Needed: 1,000 covers a year for the chest of a table-top teaching robot. The cover hides and guards a lithium battery, and is the first part of the torso to hit the table in a forward fall.

Datum: the torso's front face; x across from the middle, z up from the hip axes, in mm.

- Three posts end 25 in front of that face, with M2 threads at (±37.5, 85) and (0, 22).
- Two props end at the same distance, at x ±45, from z 38 to 58.
- The battery's strap stands 21.5 in front of the face; nothing may press on it.
- The battery's lead loops above the battery, at z 82 to 92, and stands up to 23.6 in front of the face.
- The battery is 86 wide and centred at z 48. It should not be open to fingers from the sides.
- The arms swing from x ±64 outward.
- Fall load: 50 N on the front.
- It shows a heartbeat line as the robot's emblem, which must not wear off.
- It comes off for every battery change, with one screwdriver.

A flat shield on the three posts covers the battery, and two wings raked back 65° cover all but the lowest 4 mm of its sides. The wings are 25 mm long and end about 2 mm short of the torso's face. Over them the cover is 120 mm wide, which leaves 4 mm to each arm.

I make it from 1 mm 5052-H32, laser-cut and bent. The flat part reaches x ±47.5, so it rests on both props as well as on the posts. That matters because the lower post is on the centre line, and the sides would otherwise hang free. There is 3.5 mm between cover and strap; I estimate 1.1 mm of give under 50 N, still to be tested. The battery's lead is nearer, 1.4 mm from the cover, so that give would leave it 0.3 mm.

Print would scratch away in daily falls, so the heartbeat line is a 1 mm slit, cut in the same laser pass as the outline. The top edge has a shallow V and the lower edge comes to a rounded point. Three M2 screws release the cover.

The model, in build123d:

```python
"""Chest cover. A shield with a V neck, a slit shaped like a pulse, and two wings raked back.

x runs across from the middle and y up from the hip axes (the brief's z). z points forward from the back of the flat, which lies 25 in front of the torso's face.
"""

import math
from build123d import *

T = 1  # thickness of the sheet
BEND_R = 1  # inside radius of every bend
M2_CLEAR = 2.4
CHEST_HALF, CHEST_TOP, CHEST_SIDE, CHEST_TIP = 47.5, 95, 32, 14
NECK_HALF, NECK_Z = 25, 85.5
WING_ANGLE, WING_L, WING_RISE = 65, 25, 3
CHEST_POSTS = [(37.5, 85), (-37.5, 85), (0, 22)]
PULSE, PULSE_W = [(-30.5, 63), (-10, 63), (-5, 71.5), (5, 54), (10, 63), (35, 63)], 1
X = Vector(1, 0, 0)
Z = Vector(0, 0, 1)


def edge_at(origin, outward):
    """The plane of a flat's edge on z = 0: x runs along the edge and y points out of the sheet."""
    return Plane(origin, x_dir=Vector(outward).cross(Z), z_dir=Z)


def bend_axis(edge, angle):
    return Axis(edge.from_local_coords((0, 0, T + BEND_R if angle > 0 else -BEND_R)), edge.x_dir * math.copysign(1, angle))


def flange(edge, angle=90):
    """The plane of the flange that is bent up (down, if negative) from that edge."""
    hinge = bend_axis(edge, angle)
    turn = Axis((0, 0, 0), hinge.direction)
    return Plane(hinge.position + (edge.origin - hinge.position).rotate(turn, abs(angle)), x_dir=edge.x_dir, z_dir=edge.z_dir.rotate(turn, abs(angle)))


def bend(edge, spans, angle=90):
    """Bends the sheet over the spans of that edge, and gives the plane on which its flange is sketched."""
    for start, end in spans:
        with BuildSketch(Plane(edge.origin, x_dir=edge.x_dir, z_dir=-edge.y_dir)) as section:
            with Locations((start, 0)):
                Rectangle(end - start, T, align=Align.MIN)
        revolve(section.sketch, bend_axis(edge, angle), abs(angle))
    return flange(edge, angle)


def outline(points, radii=None, mode=Mode.ADD):
    """A polygon in the open sketch; radii rounds the corners of those numbers."""
    with BuildSketch(mode=Mode.PRIVATE) as shape:
        turn = sum(a[0] * b[1] - a[1] * b[0] for a, b in zip(points, [*points[1:], points[0]]))
        Polygon(*(points if turn > 0 else points[::-1]), align=None)
        for corner, radius in (radii or {}).items():
            fillet(shape.vertices().sort_by_distance((*points[corner], 0))[0], radius)
    add(shape.sketch, mode=mode)


def both_sides(half):
    """The points of a right half, followed by their mirror images."""
    return [*half, *[(-x, y) for x, y in reversed(half) if x]]


def holes(points, diameter):
    with Locations(*points):
        Circle(diameter / 2, mode=Mode.SUBTRACT)


with BuildPart() as cover:
    with BuildSketch():
        outline(both_sides([(0, CHEST_TIP), (CHEST_HALF, CHEST_SIDE), (CHEST_HALF, CHEST_TOP), (NECK_HALF, CHEST_TOP), (0, NECK_Z)]), {0: 3, 3: 3, 4: 1, 5: 3})
        holes(CHEST_POSTS, M2_CLEAR)
        for start, end in zip(PULSE, PULSE[1:]):
            SlotCenterPoint(((start[0] + end[0]) / 2, (start[1] + end[1]) / 2), end, PULSE_W, mode=Mode.SUBTRACT)
    extrude(amount=T)
    for side in (1, -1):
        with BuildSketch(bend(edge_at((side * CHEST_HALF, 0), side * X), [sorted((-side * CHEST_SIDE, -side * CHEST_TOP))], -WING_ANGLE)):
            wing = [(CHEST_SIDE, 0), (CHEST_TOP, 0), (CHEST_TOP, WING_L), (CHEST_SIDE + WING_RISE, WING_L)]
            outline([(-side * z, out) for z, out in wing], {2: 1, 3: 1})
        extrude(amount=T)

result = cover.part
```
